Air springs carry the dead weight of a vibration table. Each needs a base that holds it on a steel shelf and brings in its air.

- Spring: foot plate 140 mm across; hollow M16 stud, 20 mm long with a 6 mm bore, on its middle. Air enters only through the stud.
- Shelf: flat, with four M8 threads on a 120 mm square round the same middle.
- Air: a G1/8 fitting for 6 mm tube must enter from the side.
- The spring's foot may stand up to 50 mm above the shelf.
- Load 1.2 kN, pulsing; air at up to 2 bar, which must not leak.
- Forty a year.

The base is a mounting block and an air passage in one, so a solid piece saves a manifold and its joints. Flat bar of S235, sawn to 145 x 145 x 40 mm and then drilled and tapped, is enough at 1.2 kN.

The height comes from the passage. The M16 thread is 22 mm deep for the 20 mm stud, and its tap drill runs on to 12 mm above the shelf. There it meets a side drilling of 8.8 mm, which begins as the G1/8 port. Air goes straight from the fitting into the hollow stud.

A recess round the thread, 23 mm across and 2 mm deep, takes an 18 x 2.5 O-ring, squeezed by a fifth under the spring's foot. The four 9 mm holes on the 120 mm square lie outside the round foot plate, so the M8 heads stay clear of it.

CAD program (CadQuery, mm):

```python
"""Air spring base."""

import cadquery as cq

PITCH = {3: 0.5, 4: 0.7, 5: 0.8, 6: 1, 8: 1.25, 10: 1.5, 12: 1.75, 16: 2, 20: 2.5}
CORE = {3: 2.5, 4: 3.3, 5: 4.2, 6: 5, 8: 6.8, 10: 8.5, 12: 10.2, 16: 14, 20: 17.5}  # tap drills
CLEAR = {3: 3.4, 4: 4.5, 5: 5.5, 6: 6.6, 8: 9, 10: 11, 12: 13.5, 16: 17.5}
DRILL_POINT = 0.3  # of the diameter, 118 degrees
PORT_D = 9.73
PORT_CORE = 8.8
AIR_STUD = 16
AIR_BASE = 145
AIR_BASE_H = 40
AIR_BOLTS = 120
AIR_PORT_Z = 12
AIR_STUD_L, O_RING, O_RING_SEAT = 20, (18, 2.5), 2  # squeezed by a fifth


def drilled(*steps):
    """A stepped hole that runs down -z from the origin, (diameter, depth) each, with the drill's point."""
    points = [(0, 0)]
    top = 0
    for d, depth in steps:
        points += [(d / 2, -top), (d / 2, -depth)]
        top = depth
    points.append((0, -top - DRILL_POINT * d))
    return cq.Workplane("XZ").polyline(points).close().revolve(360, (0, 0, 0), (0, 1, 0))


# the tap drill runs three pitches further than the thread
stud = drilled(
    (O_RING[0] + 2 * O_RING[1], O_RING_SEAT),
    (AIR_STUD, AIR_STUD_L + 2),
    (CORE[AIR_STUD], AIR_STUD_L + 2 + 3 * PITCH[AIR_STUD]),
).translate((0, 0, AIR_BASE_H))

# G1/8, drilled on to the spring's hollow stud
port = (
    drilled((PORT_D, 9), (PORT_CORE, AIR_BASE / 2))
    .rotate((0, 0, 0), (0, 1, 0), 90)
    .translate((AIR_BASE / 2, 0, AIR_PORT_Z))
)

base = (
    cq.Workplane("XY")
    .box(AIR_BASE, AIR_BASE, AIR_BASE_H, centered=(True, True, False))
    .faces(">Z")
    .workplane()
    .rect(AIR_BOLTS, AIR_BOLTS, forConstruction=True)
    .vertices()
    .hole(CLEAR[8])
    .cut(stud)
    .cut(port)
)

result = base
```
